A boat's fuses, contactor and power board share one tray, which must come out forward through the hatch for repair.

Datum: on the centreline of its top face, 128 aft of the front bulkhead's front face; x aft, y to starboard, in mm. The front bulkhead fills x −128 to −122. The tray crosses it in a notch 184 wide that ends 5 below the datum, and fixes to its front face by M4 threads at y ±75, 16 below. The after bulkhead, x 106 to 110, has a window 182 wide, from 0.3 above to 17.3 below. The hatchway is 192 wide.

M4 units, with hole offsets: fuse boxes at (−90, ±44) and (−40, 44), y ±34; contactor (−32, −45), y ±28; bus bar (4, 0), y ±53; diode (60, −73), x ±30. The board, 80 x 120, is at (60, 0), with M3 at ±35, ±55. All up 1 kg, at 3 g.

How it comes out decides the shape. The after end simply rests in its window, and only the front is screwed, by a 22 mm lip hanging ahead of the front bulkhead, within reach of the hatch.

With those two screws out, the tray has to move forward until its after edge, at x 123, leaves the window. That takes 17 mm. The stiffening lips along the sides would run into the front bulkhead, so they start only at x −96, which allows 26. They are 17 mm deep, to fill the window's height. At 180 mm wide, the tray clears the hatchway by 6 mm on each side.

It is 2 mm 5052, laser-cut, bent and anodised. The 3 mm strips of floor that carry the side lips run from x −96 to 118, as the lips do. Centred on the tray, from −107 to 107, they would leave the last 11 mm of each bend no floor to bend from. Twelve M4 clinch nuts and four M3 standoffs are pressed in, so every unit unscrews from above. A window under the board and a slot between the fuse boxes take out weight. At 3 g the whole load is 30 N, which this section hardly feels.

CAD program (FreeCAD, mm):

```python
"""Power tray. It lies with its lips down, but is drawn upside down from the same datum: x aft, y to port, z down. With its two screws under the hatch out, it slides forward and lifts through the hatchway."""

import math

import FreeCAD as App
import Part
from FreeCAD import Vector

SIDES = (-1, 1)  # starboard, port
SHEET, BEND_R = 2, 2
CLEAR = {2: 2.4, 3: 3.4, 4: 4.5, 5: 5.5, 6: 6.6, 8: 8.5, 12: 12.5, 16: 16.5, 22: 22.5}
CLINCH = {3: (4.2, 6.3, 1.5), 4: (5.4, 7.9, 2), 6: (8.7, 11, 4)}  # shank, body, height
TRAY_LIP, TRAY_END, TRAY_BOLT_Z = 17, 22, 16
POWER_TRAY = (260, 180)
POWER_BOLTS = (-75, 75)
POWER_SLIDE = 22
CONTACTOR = ((40, 40, 46), [(0, -28), (0, 28)], [(-10, 8), (10, 8), (0, -11)])
FUSE = ((26, 52, 22), [(0, -34), (0, 34)], [(0, -17), (0, 0), (0, 17)])
BUS_BAR = ((18, 90, 16), [(0, -53), (0, 53)], [(0, y) for y in (-36, -18, 0, 18, 36)])
DIODE = ((44, 20, 14), [(-30, 0), (30, 0)], [(-12, 0), (12, 0)])
DIODE_AT = (60, -73)
FUSES_AT, CONTACTOR_AT, BUS_BAR_AT, POWER_BOARD_AT = [(-90, 44), (-40, 44), (-90, -44)], (-32, -45), (4, 0), (60, 0)  # charge, main and drive fuses
POWER_BOARD = (80, 120)
POWER_BOARD_BOLTS = [(x, y) for x in (-35, 35) for y in (-55, 55)]
ORIGIN = Vector(0, 0, 0)
ALONG = Vector(1, 0, 0)  # aft
UP = Vector(0, 0, 1)

POWER_EARS = [(x + u, y + v) for (x, y), unit in (*((p, FUSE) for p in FUSES_AT), (CONTACTOR_AT, CONTACTOR), (BUS_BAR_AT, BUS_BAR), (DIODE_AT, DIODE)) for u, v in unit[1]]


def bores(places, d, z0, z1):
    return [Part.makeCylinder(d / 2, z1 - z0, Vector(x, y, z0)) for x, y in places]


def lip(heading, reach, middle, length, height, t=SHEET, r=BEND_R):
    """A flange bent up from a sheet on z = 0: its outer face lies reach from the origin, toward heading."""
    y = middle - length / 2
    x, z = reach - t - r, t + r  # centre of the bend
    c = math.sqrt(0.5)
    outer = Part.Arc(Vector(x, y, 0), Vector(x + (r + t) * c, y, z - (r + t) * c), Vector(reach, y, z))
    inner = Part.Arc(Vector(reach - t, y, z), Vector(x + r * c, y, z - r * c), Vector(x, y, t))
    profile = Part.Wire([
        outer.toShape(),
        Part.LineSegment(Vector(reach, y, z), Vector(reach, y, height)).toShape(),
        Part.LineSegment(Vector(reach, y, height), Vector(reach - t, y, height)).toShape(),
        Part.LineSegment(Vector(reach - t, y, height), Vector(reach - t, y, z)).toShape(),
        inner.toShape(),
        Part.LineSegment(Vector(x, y, t), Vector(x, y, 0)).toShape(),
    ])
    leg = Part.Face(profile).extrude(Vector(0, length, 0))
    corners = [e for e in leg.Edges if abs(e.CenterOfMass.z - height) < 1e-4 and abs(e.Length - t) < 1e-4]
    return leg.makeFillet(3, corners).rotated(ORIGIN, UP, heading)


def tray(length, width, lips):
    """A sheet with bent lips, each on a strip of floor as long as itself; their corners are left open."""
    floor = Part.makeBox(length, width, SHEET, Vector(-length / 2, -width / 2, 0))
    strips = [
        Part.makeBox(reach - SHEET - BEND_R, run, SHEET, Vector(0, middle - run / 2, 0)).rotated(ORIGIN, UP, heading)
        for heading, reach, middle, run, _ in lips
    ]
    floor = floor.multiFuse(strips).removeSplitter()
    return floor.multiFuse([lip(*flange) for flange in lips]).removeSplitter()


def lip_holes(length, ends, bolts):
    return [
        Part.makeCylinder(CLEAR[5] / 2, 2 * (SHEET + 1), Vector(s * length / 2 - SHEET - 1, y, TRAY_BOLT_Z), ALONG)
        for s in ends for y in bolts
    ]


def rounded_window(x, y, length, width, r):
    box = Part.makeBox(length, width, SHEET, Vector(x - length / 2, y - width / 2, 0))
    return box.makeFillet(r, [e for e in box.Edges if abs(e.CenterOfMass.z - SHEET / 2) < 1e-4])


def slot(x, y, length, width):
    """A slot along y, cut through the sheet."""
    r = width / 2
    h = length / 2 - r
    outline = Part.Wire([
        Part.LineSegment(Vector(x + r, y - h, 0), Vector(x + r, y + h, 0)).toShape(),
        Part.Arc(Vector(x + r, y + h, 0), Vector(x, y + h + r, 0), Vector(x - r, y + h, 0)).toShape(),
        Part.LineSegment(Vector(x - r, y + h, 0), Vector(x - r, y - h, 0)).toShape(),
        Part.Arc(Vector(x - r, y - h, 0), Vector(x, y - h - r, 0), Vector(x + r, y - h, 0)).toShape(),
    ])
    return Part.Face(outline).extrude(Vector(0, 0, SHEET))


POWER_LIPS = [(180, POWER_TRAY[0] / 2, 0, POWER_TRAY[1] - 14, TRAY_END), *((90 * s, POWER_TRAY[1] / 2, -s * POWER_SLIDE / 2, POWER_TRAY[0] - 24 - POWER_SLIDE, TRAY_LIP) for s in SIDES)]

part = tray(POWER_TRAY[0] - 14, POWER_TRAY[1] - 14, POWER_LIPS)
cuts = lip_holes(POWER_TRAY[0], [-1], POWER_BOLTS)
cuts += bores([(x, -y) for x, y in POWER_EARS], CLINCH[4][0], 0, SHEET)
cuts += bores([(POWER_BOARD_AT[0] + x, POWER_BOARD_AT[1] + y) for x, y in POWER_BOARD_BOLTS], CLINCH[3][0], 0, SHEET)
cuts.append(rounded_window(*POWER_BOARD_AT, POWER_BOARD[0] - 20, POWER_BOARD[1] - 20, 12))
cuts.append(slot((FUSES_AT[0][0] + FUSES_AT[1][0]) / 2, 0, POWER_TRAY[1] - 40, 28))

result = part.cut(cuts).removeSplitter()
Part.show(result)
```
